In a lever syringe this pawl pushes a toothed rod forward, one tooth a squeeze. Datum: the centre of its 2.22 mm pin, lever open.

A squeeze moves the pin 1.9 mm forward and 1.7 mm down. The rod's teeth are 1.6 mm apart, with roots 7.84 mm and crests 7.29 mm below the datum; one root lies 13.35 mm ahead. Their steep faces lean 15°. The tip must travel more than one pitch and less than two.

The pawl runs in a 4.4 mm slot. A coil spring, 3.6 mm across and 2.6 mm long, sits on the same pin and presses the pawl down with a 6.5 mm leg. A release nose, ending 11.3 mm ahead and 5.5 mm below, must clear the pawl at rest and lift it when raised.

Push on the rod: 290 N. Steam at 134 °C, 3,000 a year.

The tip is cut 12.4 mm ahead of the pin and 8.1 mm below; tilted up 2.75°, it rests on a ramp. From there a squeeze carries it 2.7 mm, or 1.7 pitches. While it pushes, the line from tip to pin rises 24° to 31°. That is more than the teeth's 15°, so load pulls the tip into the tooth.

The claw hooks down in front of the release nose, which lifts its inner edge.

Seen from the side it is one outline, milled from 420 bar and hardened. It is 4.2 mm wide, which leaves 0.1 mm a side in the slot. A slitting saw cuts a 2.7 mm fork for the spring, whose leg presses on the fork's floor.

That leaves two eyes, 0.75 mm thick. The push along the pawl is about 330 N, so they bear 330 / (2 × 0.75 × 2.2) = 100 MPa. The 2.35 mm hole lets the pawl swing freely after hardening.

CAD program (CadQuery, mm):

```python
"""Drive pawl."""

from math import cos, radians, sin
import cadquery as cq

PAWL_PLAY = 0.15
DRIVE_PIN_D = 2.2
PAWL_W, FORK_W, PAWL_EYE, LAND, PAWL_TIP = 4.2, 2.7, 1.85, 0.2, (-12.4, -8.1)
PAWL_CLAW = [(-9.5, -2.8, 3), (PAWL_TIP[0] + LAND, PAWL_TIP[1]), PAWL_TIP, (-13.3, -5.3, 2.5), (-9.3, 0.5, 7)]
CLAW_LEAVES = (6, 189)  # degrees round the eye
FORK_FLOOR = [(-10, 1.7), (-3, -1.5), (-3, -4)]


def outline(corners):
    """A face through the corners, rounded where they have a radius."""
    points = [corner[:2] for corner in corners]
    face = cq.Sketch().polygon([*points, points[0]])
    for x, y, radius in (corner for corner in corners if len(corner) == 3):
        face = face.vertices(cq.selectors.NearestToPointSelector((x, y, 0))).fillet(radius).reset()
    return face


eye = [(PAWL_EYE * sin(radians(a)), -PAWL_EYE * cos(radians(a))) for a in CLAW_LEAVES]
claw = cq.Workplane("XZ").placeSketch(outline([eye[0], *PAWL_CLAW, eye[1]])).extrude(PAWL_W / 2, both=True)
boss = cq.Workplane("XZ").circle(PAWL_EYE).extrude(PAWL_W / 2, both=True)
pin_hole = cq.Workplane("XZ").circle((DRIVE_PIN_D + PAWL_PLAY) / 2).extrude(PAWL_W, both=True)
fork = (
    cq.Workplane("XZ")
    .polyline([*FORK_FLOOR, (3, -4), (3, 3), (FORK_FLOOR[0][0], 3)])
    .close()
    .extrude(FORK_W / 2, both=True)
)

result = claw.union(boss).cut(pin_hole).cut(fork)
```
